- Stiffener behind the narrow strip of sheet between the two windows of an oven's hood.
- The hood is 1.5 mm steel. The strip is 120 mm wide and 476 mm high, between the cut-outs.
- Datum: the strip's centre, on the sheet's inner face. Above and below, two 25 mm square steel tubes run across the hood against the sheet. The gap between them is 512 mm.
- The panes are bonded to the sheet from inside; their edges lie 50 mm either side of the centreline.
- Each pane weighs 7.8 kg. With the hood open the windows lie about level. Assume that half of each pane hangs on the strip: 76 N, spread over its length.
- Seen through the glass; 40 a year.

A strip of bare sheet 120 x 1.5 mm has a second moment of only 34 mm⁴. Under 76 N spread over 512 mm it would sag by 19 mm if the glass didn't hold it, and the bond would have to take that bending. The stiffener is there to relieve it.

I take 25 x 25 x 2 mm square tube in S235. Its second moment is 15,400 mm⁴, which brings the sag down to 0.04 mm. It is as deep as the two cross tubes, so all three lie against the sheet and end level at the back.

The tube is sawn square to 512 mm, fits between the cross tubes and is welded to them and to the sheet. They close its ends. At 25 mm wide it leaves 37.5 mm to each pane's edge, so it stays clear of the bond.

It has no holes. Powder coating comes after welding, with the whole hood.

The part in build123d (millimetres):

```python
"""Hood mullion. x runs up the strip and z out toward the sheet; the origin is the tube's middle, 12.5 behind the datum."""

import math
from build123d import *

TUBE, TUBE_WALL = 50, 3
WINDOW = (1236, 476)
HOOD_TUBE = 25
HOOD_TUBE_WALL = 2
HOOD_TUBE_OFF = WINDOW[1] / 2 + 30.5
CUT = Mode.SUBTRACT


def both(size, about=0):
    return about - size, about + size


def rect(us, vs, r=0):
    return [(us[0], vs[0], r), (us[1], vs[0], r), (us[1], vs[1], r), (us[0], vs[1], r)]


def prism(plane, corners, span, mode=Mode.ADD):
    """An outline of (u, v) or (u, v, radius), extruded over span; on Plane.XZ the span is in y."""
    start, end = sorted(-v for v in span) if plane == Plane.XZ else sorted(span)
    with BuildSketch(plane.offset(start)) as sketch:
        Polygon(*[c[:2] for c in corners], align=None)
        for r in sorted({c[2] for c in corners if c[2:] and c[2]}):
            fillet([v for v in sketch.vertices() if any(c[2:] == (r,) and math.dist((v.X, v.Y), c[:2]) < 0.001 for c in corners)], r)
    extrude(sketch.sketch, amount=end - start, dir=plane.z_dir, mode=mode)


def tube(length, size=TUBE, wall=TUBE_WALL, mitres=(0, 0)):
    """Square tube along x, about its middle; a mitre moves its end by tan(angle) x z."""
    span = both(length / 2 + size * any(mitres))
    prism(Plane.YZ, rect(both(size / 2), both(size / 2), wall + 1), span)
    prism(Plane.YZ, rect(both(size / 2 - wall), both(size / 2 - wall), 1), span, CUT)
    if any(mitres):
        a, b = (size * math.tan(math.radians(m)) for m in mitres)
        prism(Plane.XZ, [(-length / 2 - a, -size), (length / 2 - b, -size), (length / 2 + b, size), (-length / 2 + a, size)], both(size), Mode.INTERSECT)


with BuildPart() as part:
    tube(2 * HOOD_TUBE_OFF - HOOD_TUBE, HOOD_TUBE, HOOD_TUBE_WALL)

result = part.part
```
